Between the front and rear pairs of engine doors, an arch has to carry roof and doors across the sprayer's frame. It's a one-off per machine, 50 a year.

Datum is the axis of the curved doors, in the arch's front plane. Frame rails, 102 mm wide, are centred at x = ±396 with their tops 324 mm below the axis. Each has M10 threads at x = 376 and 416, 48 mm behind the front plane; as welded they may be 4 mm out. The doors' inside radius is 678 mm. Roof rails stand with their inner faces at x = ±480, from 466 mm up. The roof's outer face slopes in from 535 mm high at x = 486 to 745 at x = 363. The rails bend in with it and line it, their inner faces 4.9 mm beneath that face. Door sills meet the arch near axis height.

Two engine ducts pass through at x = ±170, reaching 595 mm above the axis. The load is about 60 kg, with engine-bay heat and spray.

The load is small, but the shape must hold door gaps and leave the engine room. One flat arch of 4.76 mm stainless 304 does it, laser cut, with only the two feet bent.

Its outer edge follows a radius of 677 mm, 1 mm inside the doors. At the shoulders it steps in to x = 480 under the roof rails, then follows the roof's slope to a flat top at 653 mm. The opening rises to 605 mm, which clears the ducts by 10 mm and leaves a 48 mm band above them. Beside the engine the arms are about 85 mm wide above the sills and narrow to 36 mm at the shoulders' step. That neck is enough: one side's 300 N, even 100 mm off it, bends it to about 29 MPa.

Each leg ends 90 mm wide, within the rail, and folds back into a foot 68 mm deep. The feet have 18 mm holes for the M10 bolts. That gives 4 mm each way for the rails' scatter; thick washers bridge the holes. Sills and roof rails are welded to the arch and brace it lengthwise.

The model, in FreeCAD:

```python
"""Middle bay frame."""

import math
import FreeCAD as App
import Part
from FreeCAD import Vector

SKIN = 1.9
SHEET = 3.04
STOUT = 4.76
QUARTER = 6.35
WIDE = {10: 18, 12: 22}
TUBE_W = 101.6
RAIL_LOW = 480
RAIL_H = 203.2
TAIL_H = 152.4
RAIL_TOP, TAIL_TOP = RAIL_LOW + RAIL_H, RAIL_LOW + TAIL_H
BRIDGE_TOP = RAIL_TOP + TAIL_H
REAR_IN = 345  # inner face of the rail
REAR_X = REAR_IN + TUBE_W / 2
ROOF_Z = 1905
ROOF_X = 363
SKIRT_Z = 1695
SKIRT_X = 486
TANK_R = 680
TANK_Z = 1160
BAY_FEET = (RAIL_TOP, BRIDGE_TOP, TAIL_TOP)
BAY_FOOT_X = (REAR_X - 20, REAR_X + 20)
BAY_BOLT = 48
ROOF_RAIL_X = 483
HINGE_D = 16
Z = Vector(0, 0, 1)
SIDES = (1, -1)


def polar(r, degrees):
    return r * math.cos(math.radians(degrees)), r * math.sin(math.radians(degrees))


def outline(*points):
    """A face through (x, y) corners; a third number rounds the corner."""
    runs = []
    for k, point in enumerate(points):
        a, p, b = (Vector(q[0], q[1], 0) for q in (points[k - 1], point, points[(k + 1) % len(points)]))
        r = point[2] if len(point) > 2 else 0
        if r:
            u, v = (a - p).normalize(), (b - p).normalize()
            half = u.getAngle(v) / 2
            middle = (u + v).normalize() * (r * (1 / math.sin(half) - 1))
            reach = r / math.tan(half)
            runs.append([p + u * reach, p + middle, p + v * reach])
        else:
            runs.append([p])
    edges = []
    for run, after in zip(runs, runs[1:] + runs[:1]):
        if len(run) > 1:
            edges.append(Part.Arc(*run).toShape())
        edges.append(Part.LineSegment(run[-1], after[0]).toShape())
    return Part.Face(Part.Wire(edges))


def span(limits):
    return limits[1] - limits[0]


def about(middle, pitch):
    return middle - pitch / 2, middle + pitch / 2


def flipped(point, side):
    return (side * point[0], *point[1:])


EAVE_AT, RIDGE_AT = Vector(SKIRT_X, SKIRT_Z - TANK_Z, 0), Vector(ROOF_X, ROOF_Z - TANK_Z, 0)
SLOPE = (RIDGE_AT - EAVE_AT).normalize()
HINGE_X = ROOF_RAIL_X + HINGE_D / 2
HINGE_ANGLE = math.degrees(math.acos(HINGE_X / (TANK_R + HINGE_D / 2)))
HINGE_Z = polar(TANK_R + HINGE_D / 2, HINGE_ANGLE)[1]
BAY_RAIL_LOW = HINGE_Z - 16


def on_skirt(s, depth=0):
    """(x, z) so far up the roof's skirt and so deep under its face."""
    p = EAVE_AT + SLOPE * s + Z.cross(SLOPE) * depth
    return p.x, p.y


def under_skirt(x, depth):
    return on_skirt((x - on_skirt(0, depth)[0]) / SLOPE.x, depth)


def both(half):
    """A plate whose outline is the given half and its mirror image."""
    return outline(*half, *[flipped(p, -1) for p in half[::-1]]).extrude(Vector(0, 0, -STOUT))


foot = BAY_FEET[1]

low, r, depth = foot - TANK_Z, TANK_R - 3, SKIN + SHEET
knee, legs = low + QUARTER + STOUT, about(sum(BAY_FOOT_X) / 2, 90)
shoulder = [(r + 5, BAY_RAIL_LOW - 0.5), (ROOF_RAIL_X - SHEET, BAY_RAIL_LOW - 0.5), (*under_skirt(ROOF_RAIL_X - SHEET, depth), 6), on_skirt(140, depth)]

# The plate is drawn flat, then stood up
disc = Part.makeCylinder(r, STOUT, Vector(0, 0, -STOUT)).rotated(Vector(0, 0, 0), Z, -90)
frame = disc.common(both([(r + 5, -10), *shoulder]))
frame = frame.fuse(both([(legs[1], knee), (legs[1], knee + 45), (r - 0.1, -10), (ROOF_RAIL_X - SHEET, 0), *shoulder[2:]])).removeSplitter()
frame = frame.cut(both([(legs[0], low), (legs[0], knee + 75, 30), (r - 75, 0, 100), (r - 130, 270, 200), (400, 535, 150), (290, 605, 120)]))
frame = frame.rotated(Vector(0, 0, 0), Vector(1, 0, 0), 90)

# Bent feet: the section lies in YZ and runs along X
section = outline(
    (0, knee + 1),
    (0, low, QUARTER + STOUT),
    (68, low),
    (68, low + STOUT),
    (STOUT, low + STOUT, QUARTER),
    (STOUT, knee + 1),
)
angle = section.extrude(Vector(0, 0, span(legs)))
upright = App.Rotation(Vector(1, 1, 1), 120)
feet = []
for s in SIDES:
    start = s * sum(legs) / 2 - span(legs) / 2
    feet.append(angle.transformed(App.Placement(Vector(start, 0, 0), upright).toMatrix()))
frame = frame.multiFuse(feet).removeSplitter()

holes = [
    Part.makeCylinder(WIDE[10] / 2, 11, Vector(s * x, BAY_BOLT, low - 1))
    for s in SIDES
    for x in about(REAR_X, span(BAY_FOOT_X))
]
result = frame.cut(holes).removeSplitter()
Part.show(result)
```
